- The cross handle of a chuck key, turned by two hands, one near each end.
- It must give 35 N m with no more than 350 N from each hand, taking each hand's push as 10 mm in from the end.
- It passes through a plain 8 mm hole across a round steel head 16 mm in diameter, and sticks out equally on both sides.
- It must not slide or turn in the head, and no extra piece may hold it.
- It is handled bare-handed, with coolant and oil about.
- 5,000 a year, at low cost.

Two pushes of 350 N must act at least 100 mm apart to give 35 N m, so the bar needs 120 mm or more. I make it 130 mm, which brings each push down to 318 N.

The bar bends most where it leaves the head, 47 mm from the hand: 32 × 318 × 47 / (π × 8³) = 297 MPa. Drawn 42CrMo4 rod, bought tempered to 30 HRC, bears that with more than twice the strength needed. It can be used at its drawn 8 mm diameter, so the shop only saws it, faces and chamfers the ends, knurls the middle and blackens it.

The knurl is 12 mm long and stands 0.04 mm over the rod at its mean diameter. Only this length grips, and it lies wholly inside the 16 mm head. The plain half slides through the hole by hand before the press takes over. The 0.5 mm end chamfers spare the palms.

CAD program (FreeCAD, mm):

```python
"""Key bar."""

import FreeCAD as App
import Part
from FreeCAD import Vector

EDGE = 0.5  # broken edges
BAR_D = 8
BAR_L = 130
KNURL_D, KNURL_L = BAR_D + 0.04, 12  # its teeth grip in the head; drawn plain, at their mean diameter

bar = Part.makeCylinder(BAR_D / 2, BAR_L, Vector(0, 0, -BAR_L / 2))
bar = bar.makeChamfer(EDGE, [e for e in bar.Edges if isinstance(e.Curve, Part.Circle)])
knurl = Part.makeCylinder(KNURL_D / 2, KNURL_L, Vector(0, 0, -KNURL_L / 2))

result = bar.fuse(knurl).removeSplitter()
Part.show(result)
```
